Please design the lower half of the battery's housing. Positions are from the pack's inner end, its centreline and its underside.

The pack slides on its underside in a tray 292 mm wide; it is 413 long and 40 high. The cover is given: it closes the top and both ends, is 285.8 wide, and its side skirts reach 24 down inside your part, where they are bonded. Its end walls stand on your floor and stop 6 short of your sides. The cell block, 362 x 278 x 22 and 4.75 kg, is glued to the floor from 43 onward. A fuse holder stands on two M4 studs at 29, which lie 51 and 121 to the rear of the centreline; tightening its terminals puts 64 N sideways on each. An 8 mm latch bolt enters the front side at 365, 27 up, and may have to hold 700 N. It goes on into a matching 10 mm hole in the cover's skirt, which a cap closes from inside.

It has to stay watertight once bonded. 300 a year.

Since the cover brings both ends, this half can be a plain channel with two bends and no corners of its own. Where the cover's ends stop 6 mm short of its sides, four corners stay open: sealant must fill them and run along the foot of each end. It is laser-cut and folded from 2 mm 5052-H32.

Outside it is 290 mm wide, 1 mm clear of the tray on each side. Inside, 286 mm leaves the cover's skirts 0.1 mm a side for the adhesive. The sides run the full 40 mm height, so the bond gets the skirt's whole flat, 20 mm high. The bends have a 2 mm inner radius, and the cells stay 4 mm from the walls, so they lie flat.

The fuse holder's two holes take self-clinching studs, which finish flush below, so the underside still slides; sealant closes them. The latch hole is 10 mm, like the skirt's behind it; the bond round them and the skirt's cap keep the water out. At 700 N the 8 mm bolt presses on the 2 mm edge with 44 MPa, so no stiffener is needed.

CAD program (FreeCAD, mm):

```python
"""Pack base, in the robot's frame: the pack's inner end is at x = -175, its centreline at y = 15 and its underside at z = 230; +y is to the rear."""

import FreeCAD as App
import Part
from FreeCAD import Vector

BAY_Y = 15  # the pack's centreline
SHEET = 2
PACK_X, PACK_W, PACK_Z = (-175, 238), 290, (230, 270)
CELLS_X = -132
FUSE_X, FUSE_Y = CELLS_X - 14, BAY_Y + 86  # middle of the fuse holder
HOLDER_PITCH = 70
LATCH_X = 190
LATCH_Z = 257
LATCH_HOLE = 10


def rounded_block(inset, r):
    """The pack's full length and height, inset at the sides and underside, with its long lower edges rounded."""
    z = PACK_Z[0] + inset
    block = Part.makeBox(
        PACK_X[1] - PACK_X[0],
        PACK_W - 2 * inset,
        PACK_Z[1] - z,
        Vector(PACK_X[0], PACK_Y[0] + inset, z),
    )
    edges = [e for e in block.Edges if e.BoundBox.XLength > 1 and e.CenterOfMass.z < z + 1]
    return block.makeFillet(r, edges)


PACK_Y = (BAY_Y - PACK_W / 2, BAY_Y + PACK_W / 2)
HOLDER_STUDS = [(FUSE_X, FUSE_Y + s * HOLDER_PITCH / 2) for s in (1, -1)]

t = SHEET
# bent square with an inner radius of t
base = rounded_block(0, 2 * t).cut(rounded_block(t, t))

holes = [Part.makeCylinder(LATCH_HOLE / 2, t, Vector(LATCH_X, PACK_Y[0], LATCH_Z), Vector(0, 1, 0))]
holes += [Part.makeCylinder(4 / 2, t, Vector(x, y, PACK_Z[0])) for x, y in HOLDER_STUDS]
base = base.cut(holes)

result = base.removeSplitter()
Part.show(result)
```
